Hold down the battery of a small indoor cart, so that it neither lifts nor rattles over door sills. Measured from the floor plate's top and the battery's centre:

- Battery: 170 across, 120 along, 4 kg, its top at 135.5.
- It stands in a tray 174 across and 25 high.
- A foam pad, 6 thick, 162 long and 25 wide, goes on top of the battery. Squeezed to 4, it presses with about 200 N.
- Sockets on the battery's top leave a free band from 35 ahead of the centre to 37 behind it.
- Cables cross above at 155.
- The floor plate is 3 mm steel and can take threaded inserts up to 120 each side.
- The battery is changed from above with ordinary tools.

Dry air, out of sight. 200 carts a year, one each.

A strap over the middle leaves the sockets at both edges free. I bend it as a hat from a strip of 3 mm galvanised DX51D, 25 mm wide like the foam. The feet are bent first, then the legs.

The 200 N of the foam sets the thickness. Over 182 mm between the legs it bends the top with 200 x (182 / 4 - 162 / 8) = 5.1 N m, or 135 MPa, if the legs give no help. Without their help, the full 200 N would also bow the top by up to about 1.5 mm. That relaxes the foam, at worst to about 135 N if its force falls evenly with the squeeze, so 200 N is the upper limit. In 2 mm the bow could reach 5 mm, more than the foam's 2 mm of squeeze, and at worst only about 80 N would be left to hold the battery.

The top's underside is at 139.5 mm, which squeezes the pad to 4 mm. The legs' inner faces are 89.5 mm from the centre and clear the tray by 2.5. One M5 screw in each foot, at 108 mm, is reached from above.

The part in build123d (millimetres):

```python
"""Battery strap."""

import math
from build123d import *

THIN = 1.5
PLATE = 3
PAD = 4
CLEAR = {3: 3.4, 4: 4.5, 5: 5.5, 6: 6.6, 8: 9}  # clearance holes, ISO 273 medium
BASE_Z = 148
BASE_TOP = BASE_Z + PLATE
BATTERY = (170, 120, 130)
BATTERY_Z = BASE_TOP + THIN + PAD
STRAP_W, STRAP_X, STRAP_FOOT, STRAP_SCREW_X = 25, 91, 27, 108
FOAM, FOAM_SQUEEZE = 6, 2  # presses the battery down with about 200 N
STRAP_H = BATTERY_Z + BATTERY[2] + FOAM - FOAM_SQUEEZE + PLATE - BASE_TOP


def bent_section(plane, t, *path):
    """The section of a sheet that is bent square along its middle line, with an inside radius of one thickness."""
    path = [Vector(p) for p in path]
    normals = [(b - a).normalized().rotate(Axis.Z, 90) * t / 2 for a, b in zip(path, path[1:])]
    mitres = [normals[0], *(a + b for a, b in zip(normals, normals[1:])), normals[-1]]
    turns = [math.copysign(t / 2, a.cross(b).Z) for a, b in zip(normals, normals[1:])]
    with BuildSketch(plane) as section:
        with BuildLine():
            for hand in (1, -1):
                FilletPolyline([p + m * hand for p, m in zip(path, mitres)], radius=[1.5 * t - hand * turn for turn in turns])
            for k in (0, -1):
                Line(path[k] + mitres[k], path[k] - mitres[k])
        make_face()
    return section.sketch


foot, low, top = STRAP_X + STRAP_FOOT, PLATE / 2, STRAP_H - PLATE / 2
with BuildPart() as strap:
    extrude(bent_section(Plane.XZ, PLATE, (-foot, low), (-STRAP_X, low), (-STRAP_X, top), (STRAP_X, top), (STRAP_X, low), (foot, low)), amount=STRAP_W / 2, both=True)
    with GridLocations(2 * STRAP_SCREW_X, 0, 2, 1):
        Hole(CLEAR[5] / 2)

result = strap.part
```
